Each of two wrist joints of a robot is driven by a 5 mm pitch HTD belt, 9 mm wide, whose driven end needs a 20-tooth pulley on an 8 mm shaft with a 3 × 3 × 14 mm parallel key. From the face where the pulley starts on the shaft, the key runs from 1 to 15 mm, the belt from 8.5 to 17.5 mm and the shaft to 20 mm, inside a cover that leaves 21 mm of length and 45 mm of diameter. The belt arrives already looped round its motor's pulley, which has two flanges, and must slip on from the shaft's free end; the motor gives 0.32 N m, three times that at peak, at up to 5,600 rpm, and 3,000 pulleys are needed a year.

Because the belt comes on from the free end, this pulley has one flange only, on the inner side. The motor's pulley has two and guides the belt. The teeth run from 8 to 20 mm, so the belt has 2.5 mm to spare at the open end.

Twenty teeth at 5 mm pitch make a tip diameter of 30.7 mm. The flange is 35 mm across and 1.5 mm thick, just higher than the belt's back. At the peak of 0.96 N m the belt pulls about 0.96 / 0.0159 = 60 N, which 6061-T6 bears easily, and aluminium keeps the inertia low at 5,600 rpm.

The blank is turned and reamed, its grooves are milled and the keyway is broached. A 20 mm hub, 6.5 mm long, stands inboard of the flange. An M3 set screw passes through it onto the key, so it holds the pulley endways without marking the shaft.

The part in FreeCAD (millimetres):

```python
"""Driven pulley."""

import math
import FreeCAD as App
import Part
from FreeCAD import Vector


def stepped(start, *steps, bore=False, lead=0.4):
    """(diameter, z) points of a shaft or bore from (diameter, z where it ends) steps, with a lead-in on each outer corner."""
    way = 1 if bore else -1
    beside = [None, *(d for d, _ in steps), None]
    points, z0 = [], start
    for k, (d, z1) in enumerate(steps):
        before, after = (other is None or (other - d) * way > 2 * lead for other in (beside[k], beside[k + 2]))
        points += [(d + 2 * way * lead, z0), (d, z0 + lead)] if before else [(d, z0)]
        points += [(d, z1 - lead), (d + 2 * way * lead, z1)] if after else [(d, z1)]
        z0 = z1
    return points


X = Vector(1, 0, 0)
Z = Vector(0, 0, 1)
HOME = Vector(0, 0, 0)
SHAFT = 8
KEYS = {8: (3, 1.2, 1.4), 16: (5, 2, 2.3), 19: (6, 2.5, 2.8)}  # DIN 6885, as servo shafts carry them: width, height over the shaft, depth in the hub
BELT_PITCH = 5
PITCH_LINE = 0.57
GROOVE_WIDE = 3.2
GROOVE_DEEP = 2.2
SMALL_TEETH = 20


def pulley_d(teeth):
    return teeth * BELT_PITCH / math.pi - 2 * PITCH_LINE


PULLEY_HUB = 20
PULLEY_HUB_LONG = 6.5
PULLEY_RIM = 35
TEETH_FROM = 8
PULLEY_SCREW_Z = 3.25
PULLEY_SCREW = 3
PULLEY_LONG = 20
DRIVEN_PULLEY = (stepped(0, (PULLEY_HUB, PULLEY_HUB_LONG), (PULLEY_RIM, TEETH_FROM), (pulley_d(SMALL_TEETH), PULLEY_LONG), lead=0.3),
                 stepped(0, (SHAFT, PULLEY_LONG), bore=True))


def hub_screw(hub, z):
    """A set screw through a hub, onto the key of an 8 mm shaft."""
    wall = hub / 2 - SHAFT / 2 - KEYS[SHAFT][1]
    return Part.makeCylinder(PULLEY_SCREW / 2, wall, Vector(hub / 2, 0, z), -X)


def turned(outside, bore):
    corners = [Vector(d / 2, 0, z) for d, z in [*outside, *bore[::-1]]]
    return Part.Face(Part.makePolygon(corners + corners[:1])).revolve(HOME, Z, 360)


def belt_grooves(teeth):
    half = GROOVE_WIDE / 2
    root = pulley_d(teeth) / 2 - GROOVE_DEEP
    inner, outer = root + half, PULLEY_RIM / 2
    a, b = Vector(inner, half, TEETH_FROM), Vector(inner, -half, TEETH_FROM)
    c, d = Vector(outer, -half, TEETH_FROM), Vector(outer, half, TEETH_FROM)
    profile = Part.Wire([
        Part.Arc(a, Vector(root, 0, TEETH_FROM), b).toShape(),
        Part.LineSegment(b, c).toShape(),
        Part.LineSegment(c, d).toShape(),
        Part.LineSegment(d, a).toShape(),
    ])
    groove = Part.Face(profile).extrude(Z * (PULLEY_LONG - TEETH_FROM))
    return [groove.rotated(HOME, Z, 360 * k / teeth) for k in range(teeth)]


def keyway(shaft):
    wide, _, deep = KEYS[shaft]
    return Part.makeBox(shaft / 2 + deep, wide, PULLEY_LONG, Vector(0, -wide / 2, 0))


def make_driven_pulley():
    pulley = turned(*DRIVEN_PULLEY)
    pulley = pulley.cut(belt_grooves(SMALL_TEETH)).removeSplitter()
    pulley = pulley.cut(keyway(SHAFT))
    return pulley.cut(hub_screw(PULLEY_HUB, PULLEY_SCREW_Z))


result = make_driven_pulley()
Part.show(result)
```
